Deck of a sealed sewer rover, IP65; two a year. Positions are (x, y): x aft of the front axle, y to the right.

- Hull flange: x −112 to 698, 324 wide, open inside over 744 x 230. M6 nuts at x −78, 97, 272, 447, 622 with y ±148, and at x −100 and 686 with y ±40 and ±120. A foam gasket lies between.
- Sealed fittings: M22 (543, 0); M20 (505, 48); M16 (365, 0), (230, 20), (325, 62), (−22, 60); M12 (145, 75).
- M6 screws from above, which may not open a path for water: mast (−66 and −30, ±32); lamp posts (80.5 and 125.5, −73), (464.6, 39.3), (419.7, 43.2).
- Loads: 10 kg on top. The M20 fitting takes a 2 kN cable pull astern, 18° to the left, 59 mm up; a bar below it, in line with the pull, bears on the lid 130 mm ahead, at (381, 88).

A flat plate seals best on a flat gasket, so the lid has no bends: 810 x 324 mm of 5052-H32, 4 mm thick, laser cut to the flange's outline with 4 mm corners.

The 18 edge holes are 6.6 mm for M6. Holes for the sealed fittings are only 0.3 mm over their threads, which leaves the narrow sealing washers their seat. The eight screws of mast and lamp posts go into closed nuts pressed into the lid from below, so no thread leads into the hull. Their 8.7 mm holes are drilled to size, because a pressed-in nut needs a true hole.

The payload is light work: 100 N over the 230 mm opening gives about 9 MPa in a strip as wide as the span. The cable's 118 N m is the hard case. The bar below spreads it, and a pull test must confirm that the plate stays flat. The program draws the rim square; after cutting it is chamfered 0.3 mm on both faces for the hands.

CAD program (build123d, mm):

```python
"""Lid."""

import math
from build123d import *

SIDES = (-1, 1)  # left, right
SHEET_T = 3
PLATE_T = 4
CLEAR = {3: 3.4, 5: 5.5, 6: 6.6, 8: 9, 10: 11}  # clearance holes
CLINCH_HOLE = 8.7
NOSE_X = -82
TAIL_X = 668
HULL_W = 236
DECK_Z = 415
LID_FRONT, LID_REAR, LID_W, LID_CORNER = -112, 698, 324, 4
INNER_W = HULL_W - 2 * SHEET_T
BOLT_FIRST, BOLT_PITCH, BOLT_Y, BOLT_EDGE, END_BOLT_Y = -78, 175, 148, 12, (-120, -40, 40, 120)
SIDE_BOLTS = [(BOLT_FIRST + k * BOLT_PITCH, s * BOLT_Y) for s in SIDES for k in range(5)]
NOSE_BOLTS = [(LID_FRONT + BOLT_EDGE, y) for y in END_BOLT_Y]
TAIL_BOLTS = [(LID_REAR - BOLT_EDGE, y) for y in END_BOLT_Y]
LID_BOLTS = SIDE_BOLTS + NOSE_BOLTS + TAIL_BOLTS
SWITCH_AT, SOCKET_AT, TEST_VALVE_AT = (543, 0), (365, 0), (145, 75)
RELIEF_AT, DECK_SOCKETS = (230, 20), {"tether": (325, 62), "head": (-22, 60)}
PANEL_PLAY = 0.3  # round the thread of a sealed fitting
BRACKET_T = 5
YOKE_REACH = 39
ARM_FLAT = 13
ARM_BOLT_EDGE = 14
SIDE_ARM_L, REAR_ARM_L = 42, 78
POST_SCREW_R = 22.5
LAMPS = {"front": ((-100, 0, 450), 180, -2), "left": ((103, -140, 451), -90, 10), "right": ((448, 108, 472), 85, 18), "rear": ((680, 0, 513), 0, 3)}
POST_REACH = {name: YOKE_REACH + length - ARM_BOLT_EDGE for name, length in (("left", SIDE_ARM_L), ("right", SIDE_ARM_L), ("rear", REAR_ARM_L))}
POSTS = {name: (x - POST_REACH[name] * math.cos(math.radians(heading)), y - POST_REACH[name] * math.sin(math.radians(heading)), z - ARM_FLAT - DECK_Z)
         for name, ((x, y, z), heading, _) in LAMPS.items() if name in POST_REACH}  # x, y and height above the deck
POST_SCREWS = [(POSTS[name][0] + s * POST_SCREW_R * math.sin(math.radians(LAMPS[name][1])), POSTS[name][1] - s * POST_SCREW_R * math.cos(math.radians(LAMPS[name][1])))
               for name in ("left", "right") for s in SIDES]
TAIL_BRACKET_X = 655
SLEEVE_HEADING = -18
SLEEVE_X = 505
FAIRLEAD_X = TAIL_BRACKET_X - BRACKET_T / 2
SLEEVE_Y = (SLEEVE_X - FAIRLEAD_X) * math.tan(math.radians(SLEEVE_HEADING))
ANCHOR_AT = (SLEEVE_X, SLEEVE_Y)
ANCHOR_THREAD = 20
MAST_X = -48
FOOT_BOLTS = [(x, y) for x in (-18, 18) for y in (-32, 32)]


def lid_outline(hole, opening):
    with BuildSketch() as shape:
        with Locations(((LID_FRONT + LID_REAR) / 2, 0)):
            RectangleRounded(LID_REAR - LID_FRONT, LID_W, LID_CORNER)
        if opening:
            with Locations(((NOSE_X + TAIL_X) / 2, 0)):
                RectangleRounded(TAIL_X - NOSE_X - 2 * SHEET_T, INNER_W, 2, mode=Mode.SUBTRACT)
        with Locations(*LID_BOLTS):
            Circle(hole / 2, mode=Mode.SUBTRACT)
    return shape.sketch


FOOT_PLACES = [(MAST_X + x, y) for x, y in FOOT_BOLTS]
BLIND_NUTS = FOOT_PLACES + POST_SCREWS

with BuildPart() as lid:
    extrude(lid_outline(CLEAR[6], False), amount=PLATE_T)
    for places, thread in (([SWITCH_AT], 22), ([ANCHOR_AT], ANCHOR_THREAD), ([SOCKET_AT, RELIEF_AT, *DECK_SOCKETS.values()], 16), ([TEST_VALVE_AT], 12)):
        with Locations(*places):
            Hole((thread + PANEL_PLAY) / 2)
    with Locations(*BLIND_NUTS):
        Hole(CLINCH_HOLE / 2)

result = lid.part
```
